An underwater drone is lifted by its tether through four pillars, two on each side. This part ties one pair to an aluminium rail under the drone's 8 mm plastic frame. Positions are in mm, x outboard, y aft.

- Pillars stand at (80, 22) and (45, 86). Each has a 14 mm shoulder and a foot 10 mm across, 5.5 mm long, with flats 8 mm apart. An M5 screw with a 15 mm washer pulls it down from below, inside a 17 mm hole in the frame. Pillars must not turn.
- Three M3 screws go down into the rail at x = 71.5, y = 35, 60 and 86.
- The tether pulls up with 100 N at the first pillar and 180 N at the second.
- Keep clear of a housing of radius 65 along x = 0, which ends at y = 30, the foot of its strap, which reaches aft to y = 13, a battery well of radius 46 about (0, 122), and a screw boss of radius 4.25 about (66, 100).
- The other side needs the mirror image. Sea water; 120 a year in all.

A flat plate can simply be turned over for the other side, so one part serves both. I laser cut it from 6 mm 6061 and hard anodise it.

The thickness follows from the pillar's foot: 5.5 mm of key in a 6 mm plate lets the washer clamp the plate and not the foot. The keyholes are 10.6 mm across with flats 8.3 mm apart, so a pillar drops in but can't spin while its screws are tightened.

The outline runs from the outer pillar along the rail to the inner one, slanting between housing and well. The second pillar stands 26.5 mm inboard of the screws. There 180 N bends a section 33 mm wide to about 24 MPa. Prying on the outer edge puts some 800 N on the nearest M3 screw, about a third of its proof load.

The model, in CadQuery:

```python
"""Pillar shoe."""

import cadquery as cq

CLEAR = {2.5: 2.9, 3: 3.4, 3.5: 4, 4: 4.5, 5: 5.5, 6: 6.6, 10: 10.5}
HULL_SPLIT = 22
RAIL_X = 71.5
SHOE_T = 6
SHOE_SCREWS = (35, 60, 86)
SHOE_PLAN = [((66, 13.5), 2), ((91, 13.5), 5), ((91, 34), 8), ((79, 48), 8), ((79, 95), 5), ((38, 95), 3), ((33, 78), 5), ((66, 58), 8)]
PILLARS = [(80, HULL_SPLIT), (45, 86)]
PILLAR_KEY = (10, 8)
KEY_PLAY = 0.3

SHOE_HOLES = [(RAIL_X, y) for y in SHOE_SCREWS]


def outline(corners, height):
    """A plate from ((x, y), radius) corners."""
    plate = cq.Workplane("XY").polyline([at for at, _ in corners]).close().extrude(height)
    for (x, y), r in corners:
        plate = plate.edges(cq.selectors.NearestToPointSelector((x, y, height / 2))).fillet(r)
    return plate


def keyholes(spots, d, flats, height):
    flat = cq.Workplane("XY").pushPoints(spots).rect(2 * d, flats + KEY_PLAY).extrude(height)
    return cq.Workplane("XY").pushPoints(spots).circle(d / 2 + KEY_PLAY).extrude(height).intersect(flat)


screws = cq.Workplane("XY").pushPoints(SHOE_HOLES).circle(CLEAR[3] / 2).extrude(SHOE_T)

result = outline(SHOE_PLAN, SHOE_T).cut(keyholes(PILLARS, *PILLAR_KEY, SHOE_T)).cut(screws)
```
